- Arm that pulls the moving end of a cable chain along beside a gantry's runway.
- Datum: the saddle's top face and the runway's centre line.
- Saddle: two M6 threads, 20 and 60 mm outboard of the centre line. The saddle's edge is at 100 mm.
- Chain end: 95 mm wide, centred 156 mm outboard, its underside 64 mm above the datum. It is held from above by two M6 screws, 44 mm apart across the chain, on a line 5 mm further along the runway than the saddle's threads.
- Chain and cables weigh about 3 kg a metre, with up to 1.4 m hanging free. Emergency stops reach 10 m/s².
- 60 a year.

The chain's end sits higher than the saddle and outside it, so one strip folded to a Z joins them: foot, riser, shelf.

The load is small. The free chain weighs about 41 N, and at 61 mm from the riser that bends a 60 x 6 mm strip to 41 x 61/360 = 7 MPa. The chain also reaches up to 1.4 m along the runway. If its bend carries none of the weight, it twists the shelf with 41 x 0.7 = 29 N m, which is 29000/(0.312 x 60 x 6²) = 43 MPa in shear. Together that makes √(7² + 3 x 43²) = 75 MPa, a third of S235's yield. An emergency stop adds some 42 N along the runway. What sets the thickness is the thread: the chain's M6 screws go straight into the shelf, and 6 mm gives them one diameter without nuts underneath.

The riser stands 92 to 98 mm out, just inside the saddle's edge, so the foot is supported over its whole length. The shelf reaches to 205 mm and carries the chain's full width, clear of the fold.

It is laser-cut from S235, folded, then tapped, so that folding can't distort the threads. The free corners are rounded to 6 mm.

The model, in build123d:

```python
"""X chain bracket."""

import math
from types import SimpleNamespace as Sizes
from build123d import *

PITCH = {4: 0.7, 5: 0.8, 6: 1, 8: 1.25, 10: 1.5, 12: 1.75, 16: 2}
CORE = {4: 3.3, 5: 4.2, 6: 5, 8: 6.8, 10: 8.5, 12: 10.2, 16: 14}
CLEAR = {4: 4.5, 5: 5.5, 6: 6.6, 8: 9, 10: 11, 12: 13.5, 16: 18}


def grid(x, y, about=(0, 0)):
    """The four corners of a rectangle x by y."""
    return [(about[0] + i * x / 2, about[1] + j * y / 2) for i, j in ((-1, -1), (1, -1), (1, 1), (-1, 1))]


def row(pitch, count, about=0):
    return [about + pitch * (k - (count - 1) / 2) for k in range(count)]


SPAN_X = 2760
TUBE_W = 200
TUBE_D = 120
BASE_T = 20
COLUMN_L = 1470
CAP_T = 15
PAD_T = 20
COLUMN_TOP = BASE_T + COLUMN_L
RUNWAY_TOP = COLUMN_TOP + CAP_T + PAD_T + TUBE_D
RAIL_30 = Sizes(w=28, h=26, screw=8, pitch=80, sink=(14, 12), corner=1, kg_m=4.5,  # ISO 12090 size 30, high square block
                block=(60, 97, 45), body=70, clear=6, holes=grid(40, 40), thread=10, grams=880)
RAIL_SEAT = 16
PLATE_T = 20  # saddles and carriage plate
PLATE_SEAT = RAIL_SEAT + RAIL_30.block[2]  # above the tube's face
BRIDGE_Y = -70
X_BLOCKS_AT = (0, 340)
SADDLE_BRACKET_HOLES = [(x, X_BLOCKS_AT[1]) for x in (-60, -20)]
CHAIN_H = 60
CHAIN_PITCH = 75
CHAIN_END = 60
CHAIN_SCREW_AT = 20
CHAIN_SCREWS = row(44, 2)
SHEET_T = 2
TRAY_W = 112
BRACKET_T, SHEET_R = 6, 6


def chain_sizes(radius, links, resting, fixed, moving, bases, rise=0):
    """resting: links counted with the fixed end; fixed, moving: where the two ends lie along the runs;
    bases: 1 where an end is screwed by its inner face, -1 by its outer, 0 by angle feet; rise: of the moving end over the bend."""
    bend = (links * CHAIN_PITCH - math.pi * radius + fixed + moving) / 2 + CHAIN_END
    return Sizes(radius=radius, links=links, resting=resting, fixed=fixed, moving=moving, bend=bend, bases=bases, rise=rise)


X_TRAY_Z = 1538
X_CHAIN = chain_sizes(100, 43, 27, -1135, 255, (-1, 1), rise=50)
X_CHAIN_X, X_CHAIN_Z = -(SPAN_X + TUBE_W + TRAY_W) / 2, X_TRAY_Z + SHEET_T + CHAIN_H / 2
X_BRACKET_W, X_BRACKET_FOOT, X_BRACKET_RISER, X_BRACKET_TIP = 60, -5, -95, -205
X_BRACKET_Y = BRIDGE_Y + X_BLOCKS_AT[1]
X_BRACKET_RISE = X_CHAIN_Z + 2 * X_CHAIN.radius + X_CHAIN.rise - CHAIN_H / 2 - (RUNWAY_TOP + PLATE_SEAT + PLATE_T)
X_BRACKET_THREADS = [(X_CHAIN_X + SPAN_X / 2 + s, X_CHAIN.moving + CHAIN_SCREW_AT - X_BRACKET_Y) for s in CHAIN_SCREWS]
X_BRACKET_HOLES = [(x, y + BRIDGE_Y - X_BRACKET_Y) for x, y in SADDLE_BRACKET_HOLES]


def level(z, points):
    return Locations(*[(x, y, z) for x, y in points])


def tapped(size, depth=None):
    Hole(size / 2, depth)
    if depth:
        Hole(CORE[size] / 2, depth + 3 * PITCH[size])


def folded(plane, line, t):
    """The section of a sheet along its middle line, with square bends of inner radius t."""
    points = [Vector(p) for p in line]
    lefts = [(b - a).normalized().rotate(Axis.Z, 90) * (t / 2) for a, b in zip(points, points[1:])]
    shifts = [lefts[0], *(a + b for a, b in zip(lefts, lefts[1:])), lefts[-1]]
    with BuildSketch(plane) as section:
        Polygon(*[p + s for p, s in zip(points, shifts)], *[p - s for p, s in zip(points, shifts)][::-1], align=None)
        for k in range(1, len(points) - 1):
            inward = shifts[k] * math.copysign(1, lefts[k - 1].cross(lefts[k]).Z)
            fillet(section.vertices().sort_by_distance(points[k] + inward)[0], t)
            fillet(section.vertices().sort_by_distance(points[k] - inward)[0], 2 * t)
    return section.sketch


t, top = BRACKET_T, X_BRACKET_RISE - BRACKET_T / 2
with BuildPart() as bracket:
    section = folded(Plane.XZ, [(X_BRACKET_FOOT, t / 2), (X_BRACKET_RISER, t / 2), (X_BRACKET_RISER, top), (X_BRACKET_TIP, top)], t)
    extrude(section, X_BRACKET_W / 2, both=True)
    uprights = bracket.edges().filter_by(Axis.Z).group_by(Axis.X)
    fillet(uprights[0] + uprights[-1], SHEET_R)
    with level(t, X_BRACKET_HOLES):
        Hole(CLEAR[6] / 2)
    with level(X_BRACKET_RISE, X_BRACKET_THREADS):
        tapped(6)

result = bracket.part
```
